A lifting tool carries each paint pail on a hanging arm. Near the bottom the arm has to turn in toward the pail, to a plate that steadies the pail's lower wall. This short link between upright and plate is your part, 320 a year.

The datum is the point where the upright's centre line ends. The upright is a vertical square steel tube, 40 mm with a 2 mm wall. The plate is 6 mm steel and lies level. Its top is 89 mm lower, and the middle of the landing is 80 mm nearer the pail.

The pail leans on the plate with about 250 N, pushing it away. Arms also get knocked against conveyors and pallets, and wet paint should not collect inside. Both neighbours are welded to your part.

The two end points fix the line: 89 mm down and 80 mm in is 42 degrees from the vertical and a length of 120 mm. A piece of square tube, mitre-sawn at both ends, makes that without any bending or machining.

I use the upright's own section, 40 x 2 mm, in S355. With the bend shared equally, both tubes are cut at 21 degrees, and their edges meet all round for one closed weld. The lower end is cut at 42 degrees, so that it stands flat on the plate, which closes it.

The pail's 250 N bend the tube at the knee with some 23 Nm, only about 7 MPa. A thinner section would carry that, but it wouldn't match the upright's edges, and the spare strength is welcome when the arm is knocked.

The part in FreeCAD (millimetres):

```python
"""Arm heel. Its origin is the end of the upright's centre line. z runs down the heel's own centre line,
42 degrees from the vertical, and x points down and away from the pail."""

import math
import FreeCAD as App
import Part
from FreeCAD import Vector

ARM_W, ARM_WALL, ARM_Y, ARM_ROOT_Z, ARM_KNEE_Z, ARM_SLOPE, ARM_HEEL = 40, 2, -235, 1192, 700, 25, 42
SLED_FRONT = -46
TOE_Z = 605
TOE_T = 6


def cos(angle):
    return math.cos(math.radians(angle))


def tan(angle):
    return math.tan(math.radians(angle))


ARM_BEND_Z = ARM_ROOT_Z - (SLED_FRONT - ARM_Y) * tan(ARM_SLOPE)
ARM_TUBES = {  # centre-line length, and the mitres at start and end
    "shoulder": ((SLED_FRONT - ARM_Y) / cos(ARM_SLOPE), -ARM_SLOPE, (90 - ARM_SLOPE) / 2),
    "upright": (ARM_BEND_Z - ARM_KNEE_Z, -(90 - ARM_SLOPE) / 2, ARM_HEEL / 2),
    "heel": ((ARM_KNEE_Z - TOE_Z - TOE_T) / cos(ARM_HEEL), -ARM_HEEL / 2, -ARM_HEEL)}


def rounded_bar(width, radius, length):
    bar = Part.makeBox(width, width, 2 * length, Vector(-width / 2, -width / 2, -length))
    corners = [e for e in bar.Edges if e.BoundBox.ZLength > length]
    return bar.makeFillet(radius, corners)


def box_section(width, wall, length):
    outer = rounded_bar(width, 2 * wall, length)
    inner = rounded_bar(width - 2 * wall, wall, length)
    return outer.cut(inner)


def mitre(z, angle, width):
    """A saw cut through the axis at z."""
    return [Vector(x, -width, z + x * tan(angle)) for x in (-width, width)]


def mitred_tube(width, wall, length, start, end):
    tube = box_section(width, wall, length + width)
    a, b = mitre(0, start, width)
    d, c = mitre(length, end, width)
    side = Part.Face(Part.makePolygon([a, b, c, d, a]))
    return tube.common(side.extrude(Vector(0, 2 * width, 0)))


result = mitred_tube(ARM_W, ARM_WALL, *ARM_TUBES['heel'])
Part.show(result)
```
